- One of two equal skins that form a raft's float, 3600 long; 20 a year.
- Datum: the float's upright middle plane, and the underside of its flat lid.
- The float hangs in a bay 460 wide, between bands that reach 78 below the datum. On each side a 3 shim and a 1.5 insert head need room.
- Twelve M8 bolts hold each skin to its band, 58 below the datum, at ±305, 610, 915, 1220, 1525 and 1765 from mid-length. The float is closed, so their threads are sealed inserts, 11 in diameter with a 15 head.
- Oyster cages pass 433 from the middle plane.
- The float must enclose 1.1 m³. Plates at both ends and at ±570 are welded in.
- It lifts 3.8 kN, at about 190 draught, in salt water.

The bay fixes a narrow neck, and the volume asks for a wide body below it. The neck is 451 over both skins, straight until it is past the bands' lower edge. Then the side sweeps out to 650, which leaves 108 to the cages. With a 200 mm bilge radius the float encloses about 1.2 m³.

The skin is 2 mm 5052, which welds well and stands salt water. The flat bottom between the bilges is 250 wide; under 1.9 kPa it sees 0.5 x 0.0019 x 250² / 2² = 15 MPa.

Split at the keel, each half is an open sheet that a brake and rolls can form: one tight bend at the neck, with 8 mm inside radius, then the 325 mm side and the bilge. The twelve 11 mm holes are cut in the flat. They lie on the straight neck, so the inserts' heads seat clear of the bend. Each bolt carries only about 160 N.

The model, in OpenSCAD:

```openscad
// Float shell. Half a float's skin, from the keel's seam up to the lid. z = 0 is the raft's deck surface, 132 above the lid's underside.

$fn = 360;
eps = 0.01;

DECK_W = 2400;
DECK_T = 30;
HALF_W = DECK_W / 2;
WELL_Y = 730;  // half the well's width
BAND_T = 5;
BAY_W = HALF_W - WELL_Y - 2 * BAND_T;  // between the outer and the inner band
BEAM_H = 100;
FLOAT_L = 3600;
FLOAT_W = 650;
FLOAT_TOP = -DECK_T - BEAM_H;
FLOAT_WIDEST = -450;
FLOAT_LEAN = 40;  // a side curves inward by this angle to its neck
FLOAT_BOTTOM = -740;
BILGE_R = 200;
NECK_R = 8;
SKIN_T = 2;
FLOAT_BOLT_XS = [305, 610, 915, 1220, 1525, 1765];
FLOAT_BOLT_Z = -190;
INSERT_D = 11;
INSERT_HEAD_T = 1.5;
FLOAT_SHIM_T = 3;
NECK_W = BAY_W - 2 * (FLOAT_SHIM_T + INSERT_HEAD_T);

FLOAT_KNEE = FLOAT_WIDEST + FLOAT_W / 2 * tan(FLOAT_LEAN / 2);
FLOAT_SHOULDER = FLOAT_KNEE + (FLOAT_W - NECK_W) / 2 / tan(FLOAT_LEAN);

// Points on an arc, from one angle to another.
function arc(centre, r, from, to) =
    let (steps = ceil(abs(to - from) * $fn / 360))
    [for (i = [0:steps])
        let (a = from + (to - from) * i / steps)
        centre + r * [cos(a), sin(a)]];

function reversed(points) = [for (i = [len(points) - 1:-1:0]) points[i]];

// Half a float's cross-section below its lid, from keel to neck, so far inside the skin's outer face.
function float_line(inset = 0) = concat(
    [[0, FLOAT_BOTTOM + inset]],
    arc([FLOAT_W / 2 - BILGE_R, FLOAT_BOTTOM + BILGE_R], BILGE_R - inset, -90, 0),
    arc([0, FLOAT_WIDEST], FLOAT_W / 2 - inset, 0, FLOAT_LEAN),
    arc([NECK_W / 2 + NECK_R, FLOAT_SHOULDER + NECK_R * tan(FLOAT_LEAN / 2)],
        NECK_R + inset, 180 + FLOAT_LEAN, 180),
    [[NECK_W / 2 - inset, FLOAT_TOP - SKIN_T]]
);

module shell() {
    difference() {
        rotate([90, 0, 90])
            linear_extrude(FLOAT_L, center = true)
                polygon(concat(float_line(), reversed(float_line(SKIN_T))));

        for (s = [-1, 1], x = FLOAT_BOLT_XS)
            translate([s * x, NECK_W / 2 + eps, FLOAT_BOLT_Z])
                rotate([90, 0, 0])
                    cylinder(d = INSERT_D, h = SKIN_T + 2 * eps);
    }
}

shell();
```
